Two manual push buttons of a vacuum breaker's mechanism need a carrier between its side plates, which stand 60 mm apart. Taking heights from the lower button's axis, depths from the plates' front edges and sides from the middle, the buttons' guides have 10 mm seats and 16 mm flanges 21 mm left at heights 0 and 45; the left plate offers M3 clearance holes 24 mm deep at height 14.5 and 35 mm deep at 31, and on the right a block with its face 18.5 mm deep has an M4 thread 24 mm right at height 4. Bearings 32 mm across, centred 31 mm deep at height −25, stand 2 mm proud of both plates, and a screw head with a 14 mm washer, 11 mm deep at height 29, stands 7.5 mm proud of the right one; a push reaches 80 N, indoors, on 1,500 a year.

Bent sheet suits a carrier that meets one plate sideways and a block face-on. It is 3 mm DC01, laser-cut and bent once, then reamed for the guides, tapped and zinc plated. The lower ear screw's core hole is drilled after bending: its edge lies only 1.25 mm from the bend, which would pull a laser-cut hole oval.

- The panel is 59 mm wide, so it slips in from the front between the plates. Near its lower end it narrows to 55 mm, which clears each bearing by 0.5 mm.
- A single ear folds back along the left plate. It is 24 mm high and fits between the two guides' flanges, which leave 45 − 16 = 29 mm.
- The ear is tapped M3, six threads in 3 mm, so its screws go in from outside the plate without nuts.
- On the right, a 4.5 mm hole takes an M4 bolt from the front, with some play for alignment.
- A notch in the right edge clears the screw head by 0.5 mm.
- The panel also has a central window, a tongue at its foot and two small holes.

CAD program (CadQuery, mm):

```python
"""Button panel. Its ear is screwed to the left plate, and its right side to the panel block.

The lower button's axis is at z = 168, the plates' front edges are at y = 0 and the middle is at x = 0.
"""

import math
import cadquery as cq

CLEAR = {2.5: 2.9, 3: 3.4, 4: 4.5, 5: 5.5, 6: 6.6, 8: 9}
PLATE, INNER = 5, 30
OUTER = INNER + PLATE
PANEL_Y, PANEL_SHEET, PANEL_X, PANEL_Z, PANEL_EAR = 15.5, 3, (27.5, 29.5), (144, 154, 228), (179, 203)
PANEL_BACK, EAR_RELIEF = PANEL_Y + PANEL_SHEET, 2.5
PANEL_WINDOW, PANEL_TONGUE, PANEL_HOLES = (-12, 15, 157.5, 212), (-15, 3.5, 129.5), [(-16, 149.5), (17, 149.5)]
PANEL_NOTCH, PANEL_NICK = (22, OUTER, 189, 222), (26, OUTER, 160.5, 167)
PANEL_BOLT, PANEL_SCREWS = (24, 172), [(24, 182.5), (35, 199)]
BUTTON_X = -21
BUTTON_Z = (168, 213)
GUIDE_D = 10


def outline(plane, *corners):
    """A closed profile through corners (x, y) or (x, y, radius)."""
    ends = []
    for k, corner in enumerate(corners):
        here = cq.Vector(*corner[:2])
        a, b = ((cq.Vector(*corners[j % len(corners)][:2]) - here).normalized() for j in (k - 1, k + 1))
        if len(corner) == 2:
            ends.append([here])
        else:
            half, r = a.getAngle(b) / 2, corner[2]
            ends.append([here + a * (r / math.tan(half)), here + (a + b).normalized() * (r / math.sin(half) - r), here + b * (r / math.tan(half))])
    profile = cq.Workplane(plane).moveTo(ends[0][-1].x, ends[0][-1].y)
    for end in ends[1:] + ends[:1]:
        profile = profile.lineTo(end[0].x, end[0].y)
        if len(end) == 3:
            profile = profile.threePointArc(end[1], end[2])
    return profile.close()


def panel(plane, x0, x1, y0, y1, radius):
    return outline(plane, (x0, y0, radius), (x1, y0, radius), (x1, y1, radius), (x0, y1, radius))


def discs(plane, d, *places):
    return cq.Workplane(plane).pushPoints(places).circle(d / 2)


FRONT_VIEW = cq.Plane.XZ(origin=(0, PANEL_BACK, 0))  # sketched as (x, z); its depth runs toward -y
EAR_VIEW = cq.Plane.YZ(origin=(-INNER, 0, 0))

(bottom, step, top), (narrow, wide), (low, high), (left, right, tip) = PANEL_Z, PANEL_X, PANEL_EAR, PANEL_TONGUE
relief, ear, root = 2 * PANEL_SHEET + 1 - INNER, PANEL_SHEET - INNER, PANEL_BACK + PANEL_SHEET + 1
edge = [(narrow, bottom, 2), (narrow, step), (wide, step + wide - narrow), (wide, top, 2)]  # the step clears the bearings
notch = [(-wide, high + EAR_RELIEF), (relief, high + EAR_RELIEF), (relief, low - EAR_RELIEF), (-wide, low - EAR_RELIEF)]
corner, *foot = [(-x, *rest) for x, *rest in edge[::-1]]

plate = outline(
    FRONT_VIEW, (left, bottom, 1), (left, tip, 1), (right, tip, 1), (right, bottom, 1), *edge, corner, *notch, *foot
).extrude(PANEL_SHEET)

# the sheet is bent with an inside radius of one thickness
bend = outline(
    cq.Plane.XY(origin=(0, 0, low)),
    (relief, PANEL_Y),
    (relief, PANEL_BACK),
    (ear, PANEL_BACK, PANEL_SHEET),
    (ear, root),
    (-INNER, root),
    (-INNER, PANEL_Y, 2 * PANEL_SHEET),
).extrude(high - low)
flange = outline(
    EAR_VIEW, (root, low), (28, low, 2), (39.5, high - 7, 4), (39.5, high, 3), (root, high)
).extrude(PANEL_SHEET)
plate = plate.union(bend).union(flange)

plate = plate.cut(panel(FRONT_VIEW, *PANEL_WINDOW, 4).extrude(PANEL_SHEET))
plate = plate.cut(panel(FRONT_VIEW, *PANEL_NOTCH, 2).extrude(PANEL_SHEET))  # for the screw head on the right plate
plate = plate.cut(panel(FRONT_VIEW, *PANEL_NICK, 1).extrude(PANEL_SHEET))
for d, *places in ((GUIDE_D, *[(BUTTON_X, z) for z in BUTTON_Z]), (CLEAR[4], PANEL_BOLT), (2.5, *PANEL_HOLES)):
    plate = plate.cut(discs(FRONT_VIEW, d, *places).extrude(PANEL_SHEET))
plate = plate.cut(discs(EAR_VIEW, 3, *PANEL_SCREWS).extrude(PANEL_SHEET))

result = plate
```
